Lead and needle of a compass are each clamped in a plastic foot by a bolt that crosses them and is drawn outward by a thumb nut. Design that bolt. Both inserts are 2 mm in diameter, and graphite is brittle: it must be squeezed over a good length and hardly bent.

Datum: where the bolt's axis crosses the insert's. The foot's 2.1 mm bore backs the insert on the outer side. The foot can spare an opening up to 8 mm along the insert and 4.5 mm wide in its inner face, and a hole up to 4 mm towards the outside. The inner face is as close as 2.12 mm, and nothing may stand proud of it.

The washer sits 3.6 mm outward and is 1.21 mm thick. The nut has an M2.5 thread, with room for 3.5 mm of bolt. The insert must hold against 10 N along its axis, and slide in without fiddling. Quantity: 600,000 a year.

A short eye would press the lead just where the foot has its hole, and bend it. This bolt has a hammer head 7.5 mm long and 4 mm wide, and the 2.1 mm eye runs on as a groove along its whole underside. The groove presses the lead on both sides of the 3.8 mm neck, where the foot backs it. The long head also keeps the eye in line with the bore.

The head is 2.1 mm high, so it stays within the inner face, and about 1.1 mm of metal remains behind the groove. Both ends of the eye are countersunk to lead the insert in. The M2.5 stem reaches 2.8 mm into the nut.

The bolt is cold-headed brass, trimmed to its two flats and nickel-plated. The eye lies half open under the head, so the drill needs a guide bush. Tightened to 0.1 N m, it should hold about 28 N, which is to be tested.

CAD program (CadQuery, mm):

```python
"""Tip bolt."""

import cadquery as cq

BORE_PLAY = 0.1
FOOT_FACE = 3.6
BOLT_D = 2.5
BOLT_IN_NUT = 2.8
TIP_EYE_D = 3.8
EYE_RIM = 0.9
EYE_LEAD_IN = 0.45
HAMMER_L, HAMMER_W, HAMMER_H = 7.5, 4, 2.1  # head of the bolts that clamp lead and needle
WASHER_T = 1.21
TIP_D = 2


def clamp_bolt(head, held_d, eye_l, face):
    # Along z, with its countersunk eye along x at the origin
    shank = (
        cq.Workplane("XY")
        .circle(BOLT_D / 2)
        .extrude(face + WASHER_T + BOLT_IN_NUT)
        .faces(">Z")
        .edges()
        .chamfer(0.25)
    )
    eye_r = (held_d + BORE_PLAY) / 2
    inner = eye_l / 2 - EYE_LEAD_IN
    outer = eye_l / 2 + EYE_LEAD_IN  # the countersinks run on past the head
    eye = (
        cq.Workplane("XZ", origin=(0, 0, BORE_PLAY / 2))
        .polyline([
            (-outer, 0),
            (-outer, eye_r + 2 * EYE_LEAD_IN),
            (-inner, eye_r),
            (inner, eye_r),
            (outer, eye_r + 2 * EYE_LEAD_IN),
            (outer, 0),
        ])
        .close()
        .revolve(360, (0, 0), (1, 0))
    )
    return head.union(shank).cut(eye)


# The eye runs on as a groove under a hammer head, which presses the lead where the foot backs it and keeps the eye in line
head = (
    cq.Workplane("XY")
    .circle(HAMMER_L / 2)
    .extrude(-HAMMER_H)
    .union(cq.Workplane("XY").circle(TIP_EYE_D / 2).extrude(TIP_D / 2 + EYE_RIM))
    .edges("%CIRCLE")
    .fillet(0.2)
    .intersect(cq.Workplane("XY").box(2 * HAMMER_L, HAMMER_W, 2 * HAMMER_L))
)

result = clamp_bolt(head, TIP_D, HAMMER_L, FOOT_FACE)
```
